- Design the rail that forms the front, and again the back, of the plinth under an outdoor charging cabinet. Datum: middle of its outer face, at ground level.
- Below: concrete, with M12 anchors 250 mm to each side and 33 mm behind the face. They are tightened when the cabinet already stands on the plinth.
- Above: the cabinet's floor, at 100 mm.
- Ends: 45° corner plates of steel. The plinth is 850 mm square with 70 mm cut off each corner.
- Fork tines up to 150 x 40 mm enter 190 mm to each side. The cabinet weighs up to 700 kg, so each of four openings carries 700 x 9.81 / 4 = 1.7 kN.
- Each opening gets a cover of 220 x 60 mm, centred 41 mm up, with two M4 screws 202 mm apart.
- Mains cables rise through an opening that begins 93 mm behind the face.
- We cut, fold, weld and powder coat sheet. 1,000 a year.

The rail has to stand on anchors, carry a floor and let forks through. One channel does all three: 4 mm S235, laser cut and folded, 100 mm high with 60 mm flanges. The flanges end 33 mm short of the cables' opening.

- **Fork slots:** 180 x 48 mm, from 100 to 280 mm off centre. They therefore pass the anchors at 250 mm, and a spanner reaches the nuts although the floor covers them.
- **Strength:** above each slot, 35 mm of web and the upper flange remain. Taken as a simple beam, 1,717 N x 180 / 4 = 77 N m on about 1,300 mm³ gives 59 MPa, a quarter of the yield strength.
- **Holes:** 14 mm for the M12 anchors, cut through both flanges. The cover screws have M4 threads in the web, so nobody needs to hold a nut behind it.

The rail is welded to the corner plates, then the plinth is powder coated.

CAD program (build123d, mm):

```python
"""Plinth front."""

import math
from build123d import *

PLINTH_W, PLINTH_CUT, PLINTH_H, PLINTH_T, PLINTH_FLANGE = 850, 70, 100, 4, 60
BASE_BOLT_OUT, BASE_BOLT_ALONG = 392, 250  # anchors, from the plinth's middle
FORK_X = 190
FORK_Z = 41
FORK_SLOT = (180, 48)
FORK_SCREWS = 202
CLEAR = {3: 3.4, 4: 4.5, 5: 5.5, 6: 6.6, 8: 9, 10: 11, 12: 14}


def corners(w, h, x=0, y=0):
    return [(x - w / 2, y - h / 2), (x + w / 2, y - h / 2), (x + w / 2, y + h / 2), (x - w / 2, y + h / 2)]


def octagon(width, cut, inset=0):
    """A square with cut corners, counter-clockwise from the front left."""
    a, b = width / 2 - inset, width / 2 - cut - inset * math.tan(math.pi / 8)
    return [(-b, -a), (b, -a), (a, -b), (a, b), (b, a), (-b, a), (-a, b), (-a, -b)]


def outline(points):
    return Face(Wire.make_polygon([Vector(p) for p in points]))


def left_of(way):
    return Vector(-way.Y, way.X)


def folded(points, t, r=None):
    """Section of a folded sheet. The points are the sharp corners of one face; the metal lies to their left; r is the inside radius."""
    r, points = r or t, [Vector(p) for p in points]
    ways = [(b - a).normalized() for a, b in zip(points, points[1:])]
    edges, ends = [], []
    for shift in (0, t):
        start = last = points[0] + left_of(ways[0]) * shift
        for corner, a, b in zip(points[1:], ways, ways[1:]):
            turn = math.copysign(1, a.cross(b).Z)
            radius = r + t if turn > 0 else r
            centre = corner - a * radius * math.tan(math.radians(a.get_angle(b)) / 2) + left_of(a) * radius * turn
            arc = [centre - left_of(w) * (radius * turn - shift) for w in (a, (a + b).normalized(), b)]
            if (arc[0] - last).length > 1e-6:
                edges.append(Edge.make_line(last, arc[0]))
            edges.append(Edge.make_three_point_arc(*arc))
            last = arc[2]
        end = points[-1] + left_of(ways[-1]) * shift
        if (end - last).length > 1e-6:
            edges.append(Edge.make_line(last, end))
        ends.append((start, end))
    return Face(Wire(edges + [Edge.make_line(p, q) for p, q in zip(*ends)]))


def fold_along_x(points, t, length, r=None, mode=Mode.ADD):
    """Extrudes a folded section, given in y and z, evenly about x = 0."""
    return extrude(Plane.YZ * folded(points, t, r), amount=length / 2, both=True, mode=mode)


def drill(spots, d, plane=Plane.XY, reach=2500):
    """Round holes square to the plane, as far as reach to both sides of it."""
    discs = [plane * Pos(*spot) * Face(Wire.make_circle(d / 2)) for spot in spots]
    extrude(Sketch(discs), amount=reach, both=True, mode=Mode.SUBTRACT)


def rounded(w, h, r):
    face = outline(corners(w, h))
    return face.fillet_2d(r, face.vertices()) if r else face


def windows(spots, w, h, r=2, plane=Plane.XY, reach=2500):
    """Rectangular openings square to the plane."""
    extrude(Sketch([plane * Pos(*spot) * rounded(w, h, r) for spot in spots]), amount=reach, both=True, mode=Mode.SUBTRACT)


def make_plinth_side():
    half, length = PLINTH_W / 2, 2 * octagon(PLINTH_W, PLINTH_CUT, PLINTH_T)[1][0]
    with BuildPart() as rail:
        fold_along_x([(PLINTH_FLANGE, PLINTH_H), (0, PLINTH_H), (0, 0), (PLINTH_FLANGE, 0)], PLINTH_T, length)
        drill([(s * BASE_BOLT_ALONG, half - BASE_BOLT_OUT) for s in (-1, 1)], CLEAR[12])
    return rail.part


with BuildPart() as rail:
    add(make_plinth_side())
    windows([(s * FORK_X, FORK_Z) for s in (-1, 1)], *FORK_SLOT, 5, Plane.XZ)
    drill([(s * FORK_X + k * FORK_SCREWS / 2, FORK_Z) for s in (-1, 1) for k in (-1, 1)], 4, Plane.XZ)  # tapped M4

result = rail.part
```
